The head of a flying camera hangs from a vertical shaft by one crossbar, an aluminium tube 40 mm wide, 30 mm high and 2 mm thick. Four M5 cap screws inside the tube go up through its top wall into the shaft's flange. The thin wall needs something under their heads.

Measure from the shaft's axis: the screws are 20 mm along the bar and 13 mm across it, both ways. Their heads are 8.5 mm wide. Cables come down through a 20 mm hole on the axis and turn along the bar, so keep that way open. The piece has to enter from the tube's open end.

Sideways flight puts about 500 N on each of two screws, besides their tightening load of some 5 kN. Yearly need: ten.

Tightening is the harder load. Under an M5 head, 5,000 N on 33 mm² presses with 150 MPa, close to what soft tube aluminium bears. A flat plate of 7075 takes that pressure and spreads it over the wall. It is laser-cut and tumbled; nothing needs machining.

I make it 35.5 mm wide for the 36 mm bore. It slides in from the end, can't turn, and supports each head fully, since the heads reach 17.25 mm from the centre line. Its 58 mm length runs 9 mm past the screw centres. Thickness is 4 mm.

The cable opening is a slot 32 mm long and 20 mm wide. It matches the tube's hole across the bar and is longer along it, where the cables turn. More than 6 mm of metal remains between slot and screw holes.

The model, in FreeCAD:

```python
"""Bar backing."""

import FreeCAD as App
import Part
from FreeCAD import Vector

CLEAR = {3: 3.4, 4: 4.5, 5: 5.5, 6: 6.6}
TOP_DUCT_D = 20
BACKING_T, BACKING_W = 4, 35.5  # thickness and width; the plate lies inside the crossbar, under the screw heads that the camera's head hangs on
PAN_FLANGE_SCREWS = [(x, y) for x in (-13, 13) for y in (-20, 20)]
BAR_FLANGE_SCREWS = [(y, x) for x, y in PAN_FLANGE_SCREWS]


def slot(length, width, height):
    r = width / 2
    x = length / 2 - r
    wire = Part.Wire([
        Part.LineSegment(Vector(-x, -r, 0), Vector(x, -r, 0)).toShape(),
        Part.Arc(Vector(x, -r, 0), Vector(x + r, 0, 0), Vector(x, r, 0)).toShape(),
        Part.LineSegment(Vector(x, r, 0), Vector(-x, r, 0)).toShape(),
        Part.Arc(Vector(-x, r, 0), Vector(-x - r, 0, 0), Vector(-x, -r, 0)).toShape(),
    ])
    return Part.Face(wire).extrude(Vector(0, 0, height))


def backing_plate(screws, d, window):
    length = 2 * (max(x for x, _ in screws) + 9)
    plate = Part.makeBox(length, BACKING_W, BACKING_T, Vector(-length / 2, -BACKING_W / 2, 0))
    corners = [e for e in plate.Edges if abs(e.CenterOfMass.z - BACKING_T / 2) < 1e-6]
    plate = plate.makeFillet(3, corners)
    holes = [Part.makeCylinder(CLEAR[d] / 2, BACKING_T, Vector(x, y, 0)) for x, y in screws]
    return plate.cut([slot(*window, BACKING_T)] + holes)


def make_bar_backing():
    return backing_plate(BAR_FLANGE_SCREWS, 5, (32, TOP_DUCT_D))


result = make_bar_backing()
Part.show(result)
```
